One bar closes all three poles of a circuit breaker together. It is driven at its middle and lies inside an insulating sleeve. Design the bar's load-bearing core.

- Datum: the middle pole's centre, on the bar's axis. The other poles are 152.4 mm to each side.
- The sleeve's bore is 25.5 mm.
- Ends: an insulating head closes the sleeve 194.7 mm to the left. A plug seats 172.4 mm to the right, with a spigot of 15.9 mm diameter, 20 mm long.
- A 5 mm spring pin, upright, fixes each pole 18 mm left of that pole's centre.
- The drive pushes horizontally. The bar moves 80 mm above the hinge, and the contacts 118 mm above it.
- In ordinary closing each outer pole resists with about 1.4 kN, and its contacts may lag the middle pole by 1 mm at most.
- Closing on a fault: an estimated 4.5 kN per pole.
- 400 a year.

Stiffness decides this part, because the outer poles hang on the bar's free ends. Solid steel that fills the sleeve, 25.4 mm in diameter, bends by 1,400 × 152.4³/(3 × 210,000 × 20,400) = 0.39 mm there. At the contacts that is 0.39 × 118/80 = 0.57 mm, within the 1 mm allowed.

Strength decides the grade. On a fault the middle sees 4,500 × 152.4/1,609 = 426 MPa. Mild steel would yield at 235, so I use 42CrMo4, bought quenched and tempered, which holds about 750.

The three 5 mm pin holes run upright while the push is horizontal. They therefore open at the bar's neutral line and cost almost no strength. The right end has a socket of 16 mm diameter, 22 mm deep, for the plug's spigot. It lies at the outer pole, where the bending has almost run out.

The bar is sawn to 367.1 mm, drilled in a jig and blackened; its round surface needs no turning.

CAD program (build123d, mm):

```python
"""Crossbar core."""

from build123d import *

PLAY = 0.3
POLE_PITCH = 152.4
POLES = (-POLE_PITCH, 0, POLE_PITCH)
CROSSBAR_CORE = 25.4
PLUG_SOCKET = (16, 22)
PLUG_LET_IN = 5
PLUG_CONE = 6
BOSS_X = (5, 31)
CROSSBAR_PIN_X = -18
CROSSBAR_SOCKET = 11


def yz(x, at=(0, 0, 0)):
    return Plane((x - at[0], -at[1], -at[2]), x_dir=(0, 1, 0), z_dir=(1, 0, 0))


def xy(z, at=(0, 0, 0)):
    return Plane((-at[0], -at[1], z - at[2]), x_dir=(1, 0, 0), z_dir=(0, 0, 1))


def disc(plane, d, at=(0, 0)):
    return plane * Pos(*at) * Face(Wire.make_circle(d / 2))


def cut(sketch, depth, **options):
    extrude(sketch, depth, mode=Mode.SUBTRACT, **options)


def drill(plane, d, points, depth):
    cut([disc(plane, d, point) for point in points], depth)


CROSSBAR_NECK = -POLE_PITCH - BOSS_X[1] - PLAY
SLEEVE_X = (CROSSBAR_NECK - CROSSBAR_SOCKET, POLE_PITCH + BOSS_X[1] - PLUG_CONE)
CORE_X = (SLEEVE_X[0], SLEEVE_X[1] - PLUG_LET_IN)

with BuildPart() as core:
    extrude(disc(yz(CORE_X[0]), CROSSBAR_CORE), CORE_X[1] - CORE_X[0])
    drill(xy(-CROSSBAR_CORE), 5, [(x + CROSSBAR_PIN_X, 0) for x in POLES], 2 * CROSSBAR_CORE)
    drill(yz(CORE_X[1]), PLUG_SOCKET[0], [(0, 0)], -PLUG_SOCKET[1])

result = core.part
```
